Sheets like this are stacked 75 mm long to form the stator of a small brushless motor, whose ten-pole rotor, 26 mm in diameter, turns inside at 3000 rpm with 0.72 T at the bore. Measured from the motor's axis, the stack sits in an aluminium housing bored to 58.00 mm, which runs at 80 °C and must still grip it, and it carries twelve coils, one to a tooth, each of 14 turns of 0.8 mm wire in two layers over a 0.25 mm film. The coils are wound in place by a needle 2.2 mm wide, and 20,000 such stacks are needed a year.

At 3000 rpm ten poles make 250 Hz, for which ordinary 0.5 mm electrical steel will do. A stack takes 150 of them, and three million a year justify a progressive die.

The bore is 27 mm, an air gap of 0.5 mm. Each tooth collects the flux of 27π/12 = 7.07 mm of bore, so a width of 3.6 mm carries 0.72 × 7.07 / 3.6 = 1.4 T, below saturation. The slot's floor lies 25.2 mm from the axis, which leaves a 3.8 mm yoke.

The needle sets the slot's mouth at 2.6 mm. The same needle needs a lane between two finished coils, and with the second layer kept to the outer half of the tooth about 2.7 mm remains.

The outside is 58.09 mm. At 80 °C the housing outgrows the steel by about 58 × 11·10⁻⁶ × 60 = 0.04 mm, so roughly 0.05 mm of grip is left.

The model, in build123d:

```python
"""Stator sheet."""

import math
from build123d import *

STATOR_D, STATOR_BORE = 58, 27
SHEET_T = 0.5
TEETH, TOOTH_W, TIP_ROOT, SLOT_FLOOR = 12, 3.6, 14.9, 25.2
SLOT_MOUTH, TIP_END, SLOT_R = 2.6, 14.3, 0.5
SHRINK_FIT = 0.09


def tan(degrees):
    return math.tan(math.radians(degrees))


def rounded(corners, z=0):
    """A polygon from (x, y, corner radius) points."""
    with BuildSketch(Plane.XY.offset(z)) as outline:
        with BuildLine():
            Polyline(*[(x, y) for x, y, _ in corners], close=True)
        make_face()
        for x, y, r in corners:
            if r:
                fillet(outline.vertices().sort_by_distance((x, y, 0))[0], r)
    return outline.sketch


def slot_half_width(x, tooth=TOOTH_W):
    return x * tan(180 / TEETH) - tooth / 2 / math.cos(math.pi / TEETH)


def slot_corners():
    """One slot about +x, as (x, y, corner radius)."""
    side = [(STATOR_BORE / 2 - 1, SLOT_MOUTH / 2, 0), (TIP_END, SLOT_MOUTH / 2, 0), (TIP_ROOT, slot_half_width(TIP_ROOT), 0), (SLOT_FLOOR, slot_half_width(SLOT_FLOOR), SLOT_R)]
    return [(x, -y, r) for x, y, r in side] + side[::-1]


slot = rounded(slot_corners())
with BuildPart() as sheet:
    with BuildSketch():
        Circle((STATOR_D + SHRINK_FIT) / 2)
        Circle(STATOR_BORE / 2, mode=Mode.SUBTRACT)
        with PolarLocations(0, TEETH):
            add(slot, mode=Mode.SUBTRACT)
    extrude(amount=SHEET_T)

result = sheet.part
```
